A pool-floor robot has two hinged lids in its domed skin, each over a filter. X runs forward from the middle, Y across, Z up (mm).
- Continue the skin through (x, z) = (70, 239), (127, 188), (162, 126) at y = 0, and (64, 219), (120, 178), (152, 117) at y = ±160.
- Shell opening: y = ±161, lower edge z = 129, corners R32.
- Centre bridge: edge at x = 43.8, with open-topped grooves at |y| = 42 to 145 that reach 4.7 in from it and 5.6 below the skin, flanks at 38°.
- Chassis walls: inner faces at y = ±147.5.
- Hinge posts, 4.2 thick, at y = ±54: 4 mm pins at (158, 108), stop pins at (152, 124.5). Opens 72°.
- A sprung catch slides 5 mm along X on z = 222, |y| ≤ 40, x = 44 to 86, with 6.6 mm posts under it at (58, ±30). Its spring, 6.2 across and 23.9 long as fitted, lies along y = 0 and bears on the lid at x = 70.
- The filter's fin, top at z = 218.9, is held down.
- Loads: 2.6 kPa from below over 72 x 296 mm; 40 N at the free edge when open.
- 40,000 a year.

The pressure lifts with 0.0026 x 72 x 296 = 55 N and also pushes the lid toward its hinge. The catch only holds it down, so the top edge carries two hooks that drop into the bridge's grooves. Their 38° flanks let the lid swing up but not slide back.

A flange under the top edge stiffens the corners, and a 1.4 mm skirt inside each chassis wall closes the seam. Two 2 mm holes let trapped air out.

Four goose necks reach round the opening's lower edge to the pins. Open, 40 N at the middle of the edge acts 171 mm beyond the stops: 1.7 N m in each neck, 3 mm thick and 9.1 mm deep where it is weakest, or 41 MPa. Polycarbonate yields near 60 MPa. A load at a corner is shared less evenly and is to be tested.

It is injection moulded with a 3 mm wall; a slide from each side forms the necks' bends and eyes. The catch's floor is 3 mm thick, so its underside lies at z = 219, just over the filter's fin. Slots in it limit the catch's travel.

CAD program (CadQuery, mm):

```python
"""Lid."""

import math
from functools import cache
import cadquery as cq

WALL = 3
GAP = 0.3
DRAFT = 0.75
SLOPE = math.tan(math.radians(DRAFT))
BOSS = {2.9: 6.6, 3.5: 7.5, 4.2: 8.8}
DOME_MIDDLE = [(0, 256), (36, 252), (70, 239), (101, 217), (127, 188), (147, 157), (162, 126), (172, 95), (179, 62)]
DOME_EDGE = [(0, 232), (33, 229), (64, 219), (96, 203), (120, 178), (138, 148), (152, 117), (165, 90), (178, 62)]
EAR_INNER = [(0, 269), (31, 262), (60, 243), (87, 216), (112, 181), (130, 147), (144, 117), (161, 88), (178, 62)]
EAR_OUTER = [(0, 270), (30, 263), (58, 244), (82, 216), (106, 181), (126, 147), (143, 117), (161, 88), (178, 62)]
DOME_Y, EAR_FOOT_Y, EAR_TOP_Y, EAR_END_Y = 160, 163, 186, 202
SKIN_BASE_Z = 25
OPENING_Y, OPENING_Z, OPENING_R, BRIDGE_X = 161, 129.2, 32, 43.8
SEAM = 0.7
LID_X = BRIDGE_X + 0.2
TUB_WALL = 3
TUB_Y = 148.3
PLATE_Z = 10
HINGE_X = 158
HINGE_Z = 108
HINGE_Y = 54
HINGE_PIN = 4
KNUCKLE_R = 4.2
NECK_R = 21.9
NECK_WIDE = 10
NECK_THICK = 2.8
NECK_DROP = 2.6
FORK = 7.8
CATCH_Z = 222
CATCH_Y = 40
CATCH_TRAVEL = 5
CATCH_POST = (58, 30)
CATCH_SPRING_X = 70
SEAM_HOOK = 4
SEAM_HOOK_Y = (43, 144)
SEAM_NECK = 2.2
SEAM_ANGLE = 38
LID_FLANGE_X, LID_FLANGE_Z, LID_SKIRT, SKIRT_THICK, SKIRT_PLAY = LID_X + 2, 210, [(102, 178), (130, 192)], 1.4, 0.45
BLEED, BLEED_D = (50, 47), 2


def block(x, y, z):
    """A block between two values along each axis."""
    return cq.Workplane(origin=(x[0], y[0], z[0])).box(x[1] - x[0], y[1] - y[0], z[1] - z[0], centered=False)


def pin(at, plane, d, length):
    """A round boss or hole from a point, along the plane's normal."""
    return cq.Workplane(plane, origin=at).circle(d / 2).extrude(length)


def pad(at, size, z0, z1, spread):
    """A block with the given size at z0; each side moves out by spread for each mm toward z1."""
    more = 2 * spread * (z1 - z0)
    return (
        cq.Workplane(origin=(*at, z0))
        .rect(*size)
        .workplane(offset=z1 - z0)
        .rect(size[0] + more, size[1] + more)
        .loft(ruled=True)
    )


def prism(points, y, depth):
    """A polygon in (x, z) on the plane at y, drawn out toward -Y."""
    return cq.Workplane("XZ", origin=(0, y, 0)).polyline(points).close().extrude(depth)


def both(points):
    """A half outline that starts on the centre line, with its mirror image before it."""
    return [(-a, b) for a, b in points[:0:-1]] + list(points)


def wall_y(z):
    """The outer face of the chassis' side wall, which leans by its draft."""
    return TUB_Y + SLOPE * (z - PLATE_Z)


def skin_points(y):
    """The skin's profile at y: a dome that sweeps up into an ear at each side."""
    y = abs(y)
    t = min(max((y - EAR_FOOT_Y) / (EAR_TOP_Y - EAR_FOOT_Y), 0), 1)
    rise, bulge, out = t ** 3 * (10 - 15 * t + 6 * t * t), (y / DOME_Y) ** 2, (y - EAR_TOP_Y) / (EAR_END_Y - EAR_TOP_Y)
    half = [tuple((m + (e - m) * bulge) * (1 - rise) + (i + (o - i) * out) * rise for m, e, i, o in zip(*row))
            for row in zip(DOME_MIDDLE, DOME_EDGE, EAR_INNER, EAR_OUTER)]
    return both(half)


def skin_inside(y, depth):
    """The same profile, so far under the surface."""
    def sunk(k, v):
        row, a, b = skin_points(v), skin_points(v - 0.1)[k], skin_points(v + 0.1)[k]
        p, q = row[max(k - 1, 0)], row[min(k + 1, len(row) - 1)]
        along = cq.Vector(q[0] - p[0], 0, q[1] - p[1])
        normal = along.cross(cq.Vector(b[0] - a[0], 0.2, b[1] - a[1])).normalized()
        return cq.Vector(row[k][0], v, row[k][1]) - normal * depth

    points = []
    for k in range(2 * len(DOME_MIDDLE) - 1):
        low, high = y - depth, y + depth
        for _ in range(14):
            middle = (low + high) / 2
            low, high = (middle, high) if sunk(k, middle).y < y else (low, middle)
        points.append(sunk(k, low))
    return [(p.x, p.z) for p in points]


def skin_section(y, depth):
    points = skin_inside(abs(y), depth)
    return (
        cq.Workplane("XZ", origin=(0, y, 0))
        .spline(points, parameters=[float(k) for k in range(len(points))])
        .lineTo(points[-1][0], SKIN_BASE_Z - depth)
        .lineTo(points[0][0], SKIN_BASE_Z - depth)
        .close()
        .val()
    )


@cache
def dome(depth=0):
    """The middle of the skin, between the ears."""
    return cq.Workplane(obj=cq.Solid.makeLoft([skin_section(y, depth) for y in (-EAR_FOOT_Y, 0, EAR_FOOT_Y)]))


def opening(inset=0):
    """The opening in the shell that takes both lids and the bridge."""
    half = [(OPENING_Y - inset + SLOPE * (z - DOME_MIDDLE[0][1]), z) for z in (OPENING_Z + inset, 320)]
    return (
        cq.Workplane("YZ", origin=(-200, 0, 0))
        .polyline(half + [(-y, z) for y, z in half[::-1]])
        .close()
        .extrude(400)
        .edges("|X")
        .fillet(OPENING_R - inset)
    )


def dome_z(x, y):
    line = cq.Edge.makeLine(cq.Vector(x, y, 0), cq.Vector(x, y, 300))
    return max(vertex.Z for vertex in line.intersect(dome().val()).Vertices())


def seam_plans():
    """The plan of a lid's two hooks."""
    near, far = SEAM_HOOK_Y
    plan = pad((LID_X, (near + far) / 2), (2 * (SEAM_HOOK + 0.5), far - near), LID_FLANGE_Z, 260, 0.01)
    return plan.mirror("XZ", union=True)


def seam_hooks():
    """A lid's hooks. The flanks lie along the swing: the lid lifts freely, but cannot be drawn toward its hinge."""
    slope = math.tan(math.radians(SEAM_ANGLE))
    low = -SEAM_NECK - SEAM_HOOK * slope
    section = [(1, 5), (-8, 5), (-8, low), (-SEAM_HOOK, low), (1, slope - SEAM_NECK)]
    wires = [cq.Workplane("XZ", origin=(LID_X, y, dome_z(LID_X, y))).polyline(section).close().val()
             for y in (-DOME_Y, 0, DOME_Y)]
    return cq.Workplane(obj=cq.Solid.makeLoft(wires)).intersect(seam_plans())


def catch_notch(out=0):
    """The notch in the lid in which the catch slides."""
    return pad((80, 0), (100, 2 * (CATCH_Y + GAP + out)), CATCH_Z - out, 270, SLOPE)


def hinge_arm(y0, y1):
    """The foot of a goose neck with its eye; its upper edge meets the stop pin."""
    back, top = HINGE_X - NECK_R - NECK_WIDE, HINGE_Z - NECK_DROP
    low = top - NECK_WIDE
    outline = [(back, top + 2.8), (back, low + 4), (back + 4, low), (HINGE_X - 12, low), (HINGE_X + 2.2, HINGE_Z - 3.5), (HINGE_X - 2.2, HINGE_Z + 3.5),
               (HINGE_X - 12, top), (back + NECK_WIDE + 2.4, top), (back + NECK_WIDE - 0.4, top + 2.8)]
    return prism(outline, y1, y1 - y0).union(pin((HINGE_X, y0, HINGE_Z), "ZX", 2 * KNUCKLE_R, y1 - y0))


def goose_neck(y):
    """It reaches round the opening's lower edge, so that the hinge lies out of sight."""
    back, top, axis = HINGE_X - NECK_R - NECK_WIDE, HINGE_Z - NECK_DROP, (HINGE_X, y - 5, HINGE_Z)
    return (
        block((back, HINGE_X), (y - 5, y + 5), (top, 190))
        .cut(pin(axis, "ZX", 2 * NECK_R, 10))
        .union(hinge_arm(y - 5, y + 5))
        .intersect(pad((back + 21, y), (40, NECK_THICK), top - NECK_WIDE, 190, 0.009))
        .intersect(dome(WALL / 2))
        .cut(pin(axis, "ZX", HINGE_PIN + 0.3, 10))
    )


def make_lid():
    """Pressure from below lifts it: the catch holds it down, and its hooks tie it to the bridge."""
    hooks = seam_hooks()
    lid = (
        dome()
        .cut(dome(WALL).cut(catch_notch(WALL)).cut(hooks))
        .intersect(opening(SEAM))
        .cut(block((-200, LID_X), (-170, 170), (0, 300)).cut(hooks))
        .cut(catch_notch())
    )
    # A flange under the top edge holds the corners down, and a skirt inside each of the chassis' walls shuts the seam there; two holes let the air out
    low, end = LID_SKIRT[0][1], LID_SKIRT[1][0]
    y = wall_y(low) - TUB_WALL - SKIRT_PLAY - SKIRT_THICK / 2
    outline = prism([(LID_FLANGE_X, 260), (LID_FLANGE_X, LID_FLANGE_Z), *LID_SKIRT, (end, 260)], 170, 340)
    ribs = [outline.intersect(pad((0, s * y), (300, SKIRT_THICK), low, 260, 0.009)) for s in (1, -1)]
    ribs.append(pad((LID_FLANGE_X, 0), (1.8, 2 * y), LID_FLANGE_Z, 260, 0.009).cut(catch_notch(WALL / 2)))
    for rib in ribs:
        lid = lid.union(rib.intersect(dome(WALL / 2)))
    for s in (1, -1):
        lid = lid.cut(pin((BLEED[0], s * BLEED[1], 235), "XY", BLEED_D, 20))
    for s in (1, -1):
        for t in (1, -1):
            lid = lid.union(goose_neck(s * HINGE_Y + t * FORK / 2))
    # Trough for the catch's spring, and slots that limit its travel
    slots = (
        cq.Workplane(origin=(CATCH_POST[0] + CATCH_TRAVEL / 2, 0, CATCH_Z - 5))
        .pushPoints([(0, CATCH_POST[1]), (0, -CATCH_POST[1])])
        .slot2D(CATCH_TRAVEL - 0.3 + BOSS[2.9] + 0.4, BOSS[2.9] + 0.4)
        .extrude(6)
    )
    return (
        lid
        .union(block((CATCH_SPRING_X - 16, CATCH_SPRING_X + 2), (-5.2, 5.2), (CATCH_Z - 1, CATCH_Z + 3)))
        .cut(block((CATCH_SPRING_X - 17, CATCH_SPRING_X), (-3.4, 3.4), (CATCH_Z, CATCH_Z + 4)))
        .union(pad((CATCH_SPRING_X + 1.2, 0), (2.4, 6), CATCH_Z, CATCH_Z + 6.5, -SLOPE))
        .cut(slots)
    )


result = make_lid()
```
